A fine screw with a ball tip moves the carriage of a small vacuum slide. This part takes the ball's push and hands it to the carriage.

Positions are at mid travel, from the centre of the slide's underside, with z up and travel along y:
- carriage flank at x = -32.5, with M2.5 threads at y = 12 and 17, z = 12; cap heads are 2.5 mm high;
- a hardened disc, 4.95 mm across and 1.5 mm thick, to be bonded in with its working face at y = 20.9, centred on x = -46.5, z = 12;
- push of up to 30 N towards +y;
- the part travels 13 mm forward and 14 mm back. Fixed near its path are a post up to y = -5, a foot below z = 6, and a 14 mm nut round the screw's line from y = -5 to -0.5.

No air may be trapped behind the disc. Yearly need: 600.

The ball pushes 14 mm outside the flank, so this is a short cantilever that should hardly bend. I mill it as an L from stainless 303, 10 mm high.

Its foot is 4 mm thick. With 2.5 mm screw heads that reaches x = -39, which passes the nut with 0.5 mm to spare when the carriage is fully back. The foot starts at y = 9.5, so it also stops 0.5 mm short of the post.

The arm tapers from 5.5 mm at the flank to 3.8 mm at the tip. Where it leaves the foot it is 5.15 mm thick, and 30 N at 10 mm gives 300/(10 x 5.15²/6) = 7 MPa.

The disc sits in a 5 mm pocket, 1.4 mm deep, so it stands 0.1 mm proud and the ball never touches the softer arm. A 2 mm hole through the pocket's floor lets the air out.

The part in build123d (millimetres):

```python
"""Push arm. x and y are as in the brief; z = 0 is the screw's line, 12 mm above the slide's underside."""

from build123d import *

CLEAR = {1.6: 1.8, 2.5: 2.9, 3: 3.4, 4: 4.5, 6: 6.5}
SIDE = 65
EDGE = 0.4
HALF = SIDE / 2
AXIS_X = -46.5
ARM_FROM, ARM_FACE, ARM_TIP, ARM_ROOT, ARM_X = 9.5, 21, 24.8, 26.5, -52
ARM_T, ARM_H, ARM_SCREW_Y, ARM_VENT = 4, 10, (12, 17), 2
PAD_SEAT = 5
PAD_SINK = 1.4


def facing(point, way):
    return Plane(point, z_dir=way).location


with BuildPart() as arm:
    with BuildSketch() as side:
        Polygon((-HALF, ARM_FROM), (-HALF, ARM_ROOT), (ARM_X, ARM_TIP), (ARM_X, ARM_FACE),
                (-HALF - ARM_T, ARM_FACE), (-HALF - ARM_T, ARM_FROM), align=None)
        chamfer(side.vertices().group_by(Axis.X)[0], EDGE)
    extrude(amount=ARM_H / 2, both=True)
    with Locations(facing((AXIS_X, ARM_FACE, 0), (0, -1, 0))):
        CounterBoreHole(ARM_VENT / 2, PAD_SEAT / 2, PAD_SINK)
    with Locations(*[facing((-HALF, y, 0), (1, 0, 0)) for y in ARM_SCREW_Y]):
        Hole(CLEAR[2.5] / 2)

result = arm.part
```
